- Wheel rim for a small balancing robot, driven directly by a motor whose turning bell sits inside it.
- Datum: the bell's end face, heights outward.
- Bell: 27.5 mm across, 23 mm of motor below the datum, four M2 threads on a 12 mm circle, 4.5 mm centre bore.
- A stub axle's 17.5 mm flange clamps the rim's middle to the bell with four M2 screws. Its 4.46 mm pin passes through into the bore, and its flange face lies at 2.5.
- Tyre: a bought 65 x 26 mm model-car tyre for 52 mm rims, centred at -0.5. Its beads are 2 mm thick, with 22 mm between them.
- Loads: 0.057 N m of drive; 3.3 N of weight; a side knock of 20 N on the tyre's tread, from which up to 0.6 N m of bending goes on into the axle.
- 800 a year, mid-priced product, indoors.

Ready-made 52 mm rims don't have this bolt pattern, and 800 identical rims a year carry a mould. ABS is tough enough and takes glue for the tyre.

The knock's bending passes from the spokes to axle flange and bell through the clamped middle, so that stays a solid disc, 24 mm across and 2.5 thick. From there five 9 mm spokes dish outward by 4 mm to the barrel. The knock bends the wheel with 20 N x 32.5 mm = 0.65 N m. The worst-placed spoke takes about two fifths of that, 0.26 N m, which is 28 MPa in its 9 x 2.5 mm root; ABS yields at about 40. The corners of the windows between them are rounded at 3.5 mm.

The barrel is 52 mm across and 25.6 wide. A raised band, 0.6 high and 21.6 wide, fits between the tyre's beads with 0.2 mm at each side and keeps the tyre centred.

The mould opens along the axle. It parts on the middle of the band outside and under the spokes inside, and the barrel and windows lean 1 degree away from there, so no slides are needed. The barrel thins to about 1.1 mm at its inner lip.

CAD program (build123d, mm):

```python
"""Rim."""

import math
from build123d import *

M2_CLEAR = 2.4
MOTOR_L = 23
MOTOR_BORE = 4.5
BELL_PCD = 12
WHEEL_MID = 22.5
RIM_D, RIM_W, RIM_WALL, RIM_BAND, DRAFT = 52, 25.6, 1.2, (0.6, 21.6), 1      # 52 mm model-car rim
WEB_T, RIM_HUB_D, WEB_RISE, SPOKES, SPOKE_W, SPOKE_R = 2.5, 24, 4, 5, 9, 3.5
RIM_STEP = (3.5, 0.8)                          # a step in the barrel: how far behind the outer lip, and how high


def heading(angle):
    return Vector(math.cos(math.radians(angle)), math.sin(math.radians(angle)))


def turned(*profile):
    """A solid of revolution about z through (diameter, z) corners."""
    return Solid.revolve(Face(Wire.make_polygon([(d / 2, 0, z) for d, z in profile])), 360, Axis.Z)


def ring_of(pcd, count):
    return [tuple(heading(360 / count * k) * (pcd / 2))[:2] for k in range(count)]


RIM_MID = WHEEL_MID - MOTOR_L
SLOPE = math.tan(math.radians(DRAFT))
RIM_IN = RIM_D - 2 * RIM_WALL - 2 * SLOPE * RIM_W / 2
WEB_UNDERSIDE = [(0, 0), (RIM_HUB_D + 4, 0), (RIM_IN - 4, WEB_RISE), (RIM_IN, WEB_RISE)]


def rim_windows():
    with BuildSketch(mode=Mode.PRIVATE) as windows:
        Circle(RIM_IN / 2 - RIM_STEP[1] - 0.8)
        Circle(RIM_HUB_D / 2, mode=Mode.SUBTRACT)
        with PolarLocations(0, SPOKES):
            Rectangle(RIM_D, SPOKE_W, align=(Align.MIN, Align.CENTER), mode=Mode.SUBTRACT)
        fillet(windows.vertices(), SPOKE_R)
    return windows.sketch


low, high, band, top = RIM_MID - RIM_W / 2, RIM_MID + RIM_W / 2, RIM_BAND[1] / 2, RIM_D + 2 * RIM_BAND[0]
web_top, step, well = WEB_RISE + WEB_T, high - RIM_STEP[0], RIM_IN - 2 * RIM_STEP[1]
corners = [*WEB_UNDERSIDE, (RIM_IN + 2 * SLOPE * (WEB_RISE - low), low), (RIM_D - 0.08, low), (RIM_D, RIM_MID - band),
           (top - 2 * SLOPE * band, RIM_MID - band), (top, RIM_MID), (top - 2 * SLOPE * band, RIM_MID + band), (RIM_D, RIM_MID + band), (RIM_D - 0.08, high),
           (RIM_IN + 2 * SLOPE * RIM_STEP[0], high), (RIM_IN, step), (well + 2 * SLOPE * (step - web_top), step), (well, web_top),
           (WEB_UNDERSIDE[2][0], web_top), (RIM_HUB_D, WEB_T), (0, WEB_T)]
with BuildPart() as rim:
    add(turned(*corners))
    for d, r in ((RIM_IN, RIM_WALL / 2), (well, RIM_WALL / 2), (RIM_D, RIM_WALL / 4)):
        fillet([edge for edge in rim.edges().filter_by(GeomType.CIRCLE) if math.isclose(edge.radius, d / 2)], r)
    extrude(rim_windows(), WEB_RISE + WEB_T, taper=-DRAFT, mode=Mode.SUBTRACT)
    Hole(MOTOR_BORE / 2 + 0.05)
    with Locations(*ring_of(BELL_PCD, 4)):
        Hole(M2_CLEAR / 2)

result = rim.part
```
